Where the lead leaves a small IP67 servo, it gets pulled, bent and splashed. One part has to anchor it, seal it and keep it from kinking.

- Lead: three cores of 1.4 mm side by side, 1.35 mm apart, 4.1 mm wide in all.
- Case wall: aluminium, 1.5 mm thick, with a window 5.6 x 3 mm that has round ends.
- The outside of the wall is flat from 3.8 mm below the window's centre to 1.9 mm above it, where a groove begins.
- Inside, a circuit board starts 3.5 mm behind the wall.
- Outside, it may stand out up to 7 mm.
- It is fitted from outside by hand, without glue, and must stay in when the lead is tugged.

Water would creep between a loose grommet and the valleys of a three-core ribbon. I mould the part straight onto the lead instead, in TPU, which is soft enough to seal and tough enough to hold. The lead lies in the parting face of the mould.

The neck is 1.5 mm long, like the wall, and 0.15 mm larger than the window all round, so it is squeezed tight. Behind the wall a barb stands 0.5 mm over the window on every side. It tapers to the window's own size over 1.1 mm, which lets it be pushed in from outside and keeps it well clear of the board.

Outside, a flange of 7.6 x 3.8 mm and 1 mm thick stops against the wall. Its half height of 1.9 mm keeps it on the flat, just below the groove. From there a boot tapers from 6 x 3.3 to 5.5 x 3 mm over 4.5 mm, which moves the lead's bend away from the wall. In all it stands out 5.5 mm.

The part in FreeCAD (millimetres):

```python
"""Strain relief. Moulded onto the lead, which it anchors and seals. z = 0 is the outside of the case's wall; the lead leaves along +z."""

import math

import FreeCAD as App
import Part
from FreeCAD import Vector

LENGTH = 40
ROOM_L = 37
CORE_D = 1.4
CORE_PITCH = 1.35
WALL = (LENGTH - ROOM_L) / 2
WINDOW_W, WINDOW_H, WINDOW_SQUEEZE, BARB, BARB_L = 5.6, 3, 0.15, 0.5, 1.1
FLANGE_W, FLANGE_H, FLANGE_T, FLANGE_R = 7.6, 3.8, 1, 1
BOOT_ROOT, BOOT_TIP, BOOT_L, BOOT_R = (6, 3.3), (5.5, 3), 4.5, 0.5


def arc(x, y, z, radius, start, end):
    return Part.makeCircle(radius, Vector(x, y, z), Vector(0, 0, 1), start, end)


def rounded_rectangle(width, height, radius, z):
    w, h = width / 2, height / 2
    x, y = w - radius, h - radius
    return Part.Wire([
        Part.makeLine(Vector(-x, -h, z), Vector(x, -h, z)),
        arc(x, -y, z, radius, -90, 0),
        Part.makeLine(Vector(w, -y, z), Vector(w, y, z)),
        arc(x, y, z, radius, 0, 90),
        Part.makeLine(Vector(x, h, z), Vector(-x, h, z)),
        arc(-x, y, z, radius, 90, 180),
        Part.makeLine(Vector(-w, y, z), Vector(-w, -y, z)),
        arc(-x, -y, z, radius, 180, 270),
    ])


def slot(width, height, z):
    r = height / 2
    x = width / 2 - r
    return Part.Wire([
        Part.makeLine(Vector(-x, -r, z), Vector(x, -r, z)),
        arc(x, 0, z, r, -90, 90),
        Part.makeLine(Vector(x, r, z), Vector(-x, r, z)),
        arc(-x, 0, z, r, 90, 270),
    ])


def ribbon(z):
    """The section of the lead."""
    r = CORE_D / 2
    # the cores overlap slightly: angle at which neighbouring circles meet
    meet = math.degrees(math.acos(CORE_PITCH / CORE_D))
    return Part.Face(Part.Wire([
        arc(CORE_PITCH, 0, z, r, meet - 180, 180 - meet),
        arc(0, 0, z, r, meet, 180 - meet),
        arc(-CORE_PITCH, 0, z, r, meet, 360 - meet),
        arc(0, 0, z, r, 180 + meet, 360 - meet),
    ]))


flange = Part.Face(rounded_rectangle(FLANGE_W, FLANGE_H, FLANGE_R, 0)).extrude(Vector(0, 0, FLANGE_T))
boot = Part.makeLoft([
    rounded_rectangle(*BOOT_ROOT, BOOT_R, FLANGE_T),
    rounded_rectangle(*BOOT_TIP, BOOT_R, FLANGE_T + BOOT_L),
], True, True)

# neck, and a barb behind the wall
neck = Part.Face(
    slot(WINDOW_W + 2 * WINDOW_SQUEEZE, WINDOW_H + 2 * WINDOW_SQUEEZE, -WALL)
).extrude(Vector(0, 0, WALL))
barb = Part.makeLoft([
    slot(WINDOW_W, WINDOW_H, -WALL - BARB_L),
    slot(WINDOW_W + 2 * BARB, WINDOW_H + 2 * BARB, -WALL),
], True, True)

relief = flange.multiFuse([boot, neck, barb]).removeSplitter()
lead = ribbon(-FLANGE_T - BOOT_L).extrude(Vector(0, 0, 2 * (FLANGE_T + BOOT_L)))

result = relief.cut(lead)
Part.show(result)
```
